- Job: rear leg of a folding chair, right side. It crosses the upright at a main pivot and carries the seat near its head.
- Datum: main pivot axis at the leg's inner face, x up the leg.
- Pivots: 8 mm rivets at x = 0 and x = 190, under 16 mm heads and washers.
- Floor: pivot 270 mm up, leg at 51°.
- Two round stretchers enter the inner face at x = −262 and x = 32, with ends 21.4 mm across and 17 mm long, glued.
- Folding turns the leg parallel to the upright. A crossbar 35 mm wide, centred at x = −195, then lies 9.5 to 20.5 mm in front of the leg's axis, across its full thickness. It must stop the leg there.
- Worst loads: 543 N up at the foot, 196 mm behind the pivot; 1,110 N at the seat pivot.
- Dry halls, damp stores.
- Quantity: 20,000 a year.

Bending at the main pivot sets the section. In oak of 41 × 22 mm, less the 8.5 mm hole and the rounded edges, 543 × 196 / 5,850 mm³ gives 18 MPa, against about 95 at break.

The crossbar needs a notch 11 mm deep, whose floor is the folding stop. It is 48 mm long, which leaves 6.5 mm at each end of the bar as it swings in. The 30 mm of wood left behind it sees about 15 MPa, so the notch does not govern.

The stretcher sockets are 21.5 mm across, for a thin glue line, and 18 mm deep. That gives 1 mm of end room and leaves a 4 mm floor.

Both ends are arched to a 28 mm radius. At 51° the leg stands on the round part of its foot. The head ends 18 mm beyond the seat pivot.

The leg is CNC routed from a sawn blank, with both pivot holes in one clamping because their distance sets the linkage.

The part in CadQuery (millimetres):

```python
"""Right leg. Origin at the main pivot on the inner face; the notch closes over the crossbar."""

from math import radians, sin
import cadquery as cq

PIVOT_HEIGHT = 270
LEG_ANGLE = 51
CRANK = 190  # main pivot to seat pivot
LEG_W, LEG_T = 41, 22
LEG_TOP = 208
END_R, END_BLEND = 28, 6
LEG_EDGE_R = 4
PIVOT_HOLE = 8.5  # running fit on the rivet
BAR_T = 11
BAR_AT = -195
NOTCH_L = 48
STRETCHER_AT = (-262, 32)
SOCKET_D, LET_IN = 21.5, 17
END_PLAY = 1
LEG_FOOT = -(PIVOT_HEIGHT - END_R) / sin(radians(LEG_ANGLE)) - END_R


def arched_bar(start, end):
    """A leg blank with both ends arched."""
    middle = (start + end) / 2
    sides = cq.Workplane("XY").center(middle, 0).box(2 * (end - start), LEG_W, 4 * LEG_T)
    return (
        cq.Workplane("XY")
        .center(middle, 0)
        .slot2D(end - start, 2 * END_R)
        .extrude(-LEG_T)
        .intersect(sides)
        .edges("|Z")
        .fillet(END_BLEND)
    )


notch = cq.Workplane("XY").box(NOTCH_L, 2 * BAR_T, LEG_T).translate((BAR_AT, LEG_W / 2, -LEG_T / 2))

leg = (
    arched_bar(LEG_FOOT, LEG_TOP)
    .faces("|Z")
    .edges()
    .fillet(LEG_EDGE_R)
    .copyWorkplane(cq.Workplane("XY"))
    .pushPoints([(0, 0), (CRANK, 0)])
    .hole(PIVOT_HOLE)
    .copyWorkplane(cq.Workplane("XY"))
    .pushPoints([(x, 0) for x in STRETCHER_AT])
    .hole(SOCKET_D, LET_IN + END_PLAY)
    .cut(notch)
)

result = leg
```
